- Parts compressed air from fuel, oil or water in a pump, and moves ±20 mm along its axis.
- Middle: clamped between two 94 mm plates whose faces stand 3.5 mm apart, round a 22 mm hub. The liquid-side plate has a 5 mm edge radius and ring grooves at 19, 28 and 37 mm radius, 2.8 wide and 1.5 deep.
- Rim: clamped between housing and chamber, also 3.5 mm apart, from 77.5 mm radius outwards. The castings end at 99.5 mm. The chamber has a like groove at 79.9 mm radius. Between the collars, both castings have pockets from 83.5 to 95 mm radius, at least 5 mm deep.
- Eight 12.8 mm collars cross the rim on a 178 mm circle.
- Up to 7 bar on the air side with nothing opposite; about 300 strokes a minute; -20 to 80 °C.
- Yearly need: 10,000.

Flexing at this rate, the part should bend and not stretch. Between the clamps I mould a roll that bulges towards the liquid, with a crest radius of 11 mm. Its length is about 45 mm over a 35 mm span; at full travel the straight distance is √(35² + 20²) = 40 mm.

Nitrile suits fuels and oils. Rubber alone would balloon at 7 bar, so it is compression-moulded round a 0.5 mm fabric ply that reaches into both clamps. The roll is 3.2 mm thick, with 1.35 mm of rubber on each side of the ply.

The clamped zones are thicker: 4 mm in the middle, squeezed by 12.5%, and 4.5 mm at the rim, squeezed by 22%, since the rim seals to the outside. A bead at 37 mm and another at 79.9 mm lock into the grooves against pulling out. The other two grooves stay empty for displaced rubber; at the rim, the pockets between the collars take it. The 13.5 mm holes clear the collars.

The model, in FreeCAD:

```python
"""Diaphragm."""

import math
import FreeCAD as App
import Part
from FreeCAD import Vector

BOLT_R = 89
HOUSING_X = 63.5
CHAMBER_X = 67
MOUTH_R = 77.5
COLLAR_HOLE = 13.5
RIM_BOLTS = [(BOLT_R * math.cos(a), BOLT_R * math.sin(a)) for a in (math.radians(22.5 + 45 * k) for k in range(8))]
PLATE_R = 47
PLATE_EDGE = 5
HUB_D = 22
DIAPHRAGM_R, DIAPHRAGM_T, WEB_T, RIM_T = 97.5, 3.2, 4, 4.5  # web and rim are squeezed to 3.5
PLY_R, PLY_T, WEB_HOLE = 92, 0.5, HUB_D + 0.5
ROLL_IN, ROLL_OUT, ROLL_R = (47, 70, 6.8), (73, 58, 7.8), 11  # flanks of the convolution (foot, angle, bend), and its crest
PLATE_GROOVES, RIM_GROOVE, GROOVE_W, GROOVE_H = (19, 28, 37), 79.9, 2.8, 1.5  # beads lie in the last two; the others take the squeezed rubber


def outline(corners):
    """A polygon; a third number rounds its corner."""
    points = [Vector(0, c[0], c[1]) for c in corners]
    edges = []
    first = last = None
    for i, p in enumerate(points):
        start, end, arc = p, p, None
        if len(corners[i]) == 3:
            radius = corners[i][2]
            back = (points[i - 1] - p).normalize()
            ahead = (points[(i + 1) % len(points)] - p).normalize()
            half = back.getAngle(ahead) / 2
            start = p + back * (radius / math.tan(half))
            end = p + ahead * (radius / math.tan(half))
            middle = p + (back + ahead).normalize() * (radius / math.sin(half) - radius)
            arc = Part.Arc(start, middle, end).toShape()
        if last is None:
            first = start
        else:
            edges.append(Part.LineSegment(last, start).toShape())
        if arc:
            edges.append(arc)
        last = end
    edges.append(Part.LineSegment(last, first).toShape())
    return Part.Face(Part.Wire(edges))


def spin(corners):
    """Revolves a half section of (radius, height) corners."""
    return outline(corners).revolve(Vector(0, 0, 0), Vector(0, 0, 1), 360)


def ridge(r, foot, top, width=GROOVE_W):
    """The corners of a bead or its groove, going outward."""
    return [(r - width / 2, foot), (r - width / 2 + 0.25, top, 0.6), (r + width / 2 - 0.25, top, 0.6), (r + width / 2, foot)]


def convolution(offset):
    """The corners of the diaphragm's roll at mid stroke, that far toward the liquid from its middle."""
    (inner, a, bend_in), (outer, b, bend_out) = ((r, math.radians(angle), bend) for r, angle, bend in (ROLL_IN, ROLL_OUT))
    inner, outer = inner - offset * math.tan(a / 2), outer + offset * math.tan(b / 2)
    rise = (outer - inner) / (1 / math.tan(a) + 1 / math.tan(b))
    return [(inner, offset, bend_in - offset), (inner + rise / math.tan(a), offset + rise, ROLL_R + offset), (outer, offset, bend_out - offset)]


def ply_face(offset, reach=PLY_R, hole=WEB_HOLE / 2):
    return [(hole, offset), *convolution(offset), (reach, offset)]


def make_diaphragm_fabric():
    return spin(ply_face(PLY_T / 2) + ply_face(-PLY_T / 2)[::-1])


def diaphragm_shape():
    """Rubber and fabric as they leave the mould.."""
    top = (CHAMBER_X - HOUSING_X) / 2 + GROOVE_H

    def face(side):
        t, web, rim, edge = side * DIAPHRAGM_T / 2, side * WEB_T / 2, side * RIM_T / 2, PLATE_R - PLATE_EDGE
        web_bead, rim_bead = (ridge(r, foot, top, GROOVE_W - 0.6) if side > 0 else [] for r, foot in ((PLATE_GROOVES[-1], web), (RIM_GROOVE, rim)))
        return [(WEB_HOLE / 2, web), *web_bead, (edge - 1, web), (edge, t), *convolution(t), (MOUTH_R, t), (MOUTH_R + 0.8, rim), *rim_bead, (DIAPHRAGM_R, rim)]

    return spin(face(1) + face(-1)[::-1])


bolt_holes = [Part.makeCylinder(COLLAR_HOLE / 2, 2 * RIM_T, Vector(x, y, -RIM_T)) for x, y in RIM_BOLTS]

result = diaphragm_shape().cut(make_diaphragm_fabric()).cut(bolt_holes)
Part.show(result)
```
